- Two of these stand in plain sight beside a robot's neck and make the head nod. Each links a crank in the chest to the head's carrier.
- Both ends turn on shoulder screws 5 mm in diameter and 10 mm long, with parallel axes running left to right.
- Datum: lower pivot axis, at the face on which its screw seats. The upper pivot is 122 mm higher, and its seat lies 11 mm nearer the neck.
- The crank swings 25 degrees either way; the part stays upright.
- Between 49 and 75 mm up, it passes through a slot in the collar. Room there: 23 mm toward the neck, 13 mm away from it, and 12 mm behind the line between the pivots.
- Load: 100 N, push and pull.
- It should look like a smooth, full limb, in white.
- 120 yearly.

Looks set the thickness here, not load. The body swells from 9 mm near the eyes to 17 mm in the middle. In the collar's slot its radius is 8.5 mm, against 12 mm of room behind, so it clears.

Even a plain 9 mm ABS rod of this length would buckle only at about π² × 2,000 × 322 / 122² = 430 N, well above the 100 N.

Each eye is 15 mm across and 9.6 mm wide on a 10 mm shoulder, so it turns freely when the screw is tight. The bore is 5.2 mm. Pressure on it is 100 / (5 × 9.6) = 2 MPa, low enough to run without a bush. The upper eye is set 11 mm inward, so both screws seat squarely.

It is printed solid in ABS, lying flat. The layers then run from eye to eye, and the pull doesn't try to part them. The body is one smooth curve through three circles. Straight tapers between them would meet in a crease of about 9 degrees halfway up. Only the layer lines, and the marks of the supports under its round belly, are left to sand off before white paint finishes it.

CAD program (CadQuery, mm):

```python
"""Strut."""

import cadquery as cq

NECK_Z = 1390
CRANK_Z = 1268
STRUT_D, STRUT_EYE, STRUT_FOOT, STRUT_HEAD, PIVOT_D, PIVOT_L = 17, 9.6, 51, 40, 5, 10


def rod(d, start, length):
    return cq.Workplane("YZ", origin=start).circle(d / 2).extrude(length)


def make_strut():
    """Origin on the lower pivot's axis, at the face on which its screw seats; it leans toward -x, the neck's side."""
    rise, lean = NECK_Z - CRANK_Z, STRUT_HEAD - STRUT_FOOT
    middle = PIVOT_L / 2
    strut = (
        cq.Workplane("XY", origin=(middle, 0, 4))
        .circle((STRUT_EYE - 1.4) / 2)
        .workplane(offset=rise / 2 - 4)
        .center(lean / 2, 0)
        .circle(STRUT_D / 2)
        .workplane(offset=rise / 2 - 4)
        .center(lean / 2, 0)
        .circle((STRUT_EYE - 1.4) / 2)
        .loft()  # one curve from eye to eye, without creases
    )
    for x, z in ((0, 0), (lean, rise)):
        strut = strut.union(rod(15, (x + middle - STRUT_EYE / 2, 0, z), STRUT_EYE))
        strut = strut.cut(rod(PIVOT_D + 0.2, (x - 5, 0, z), 20))
    return strut


result = make_strut()
```
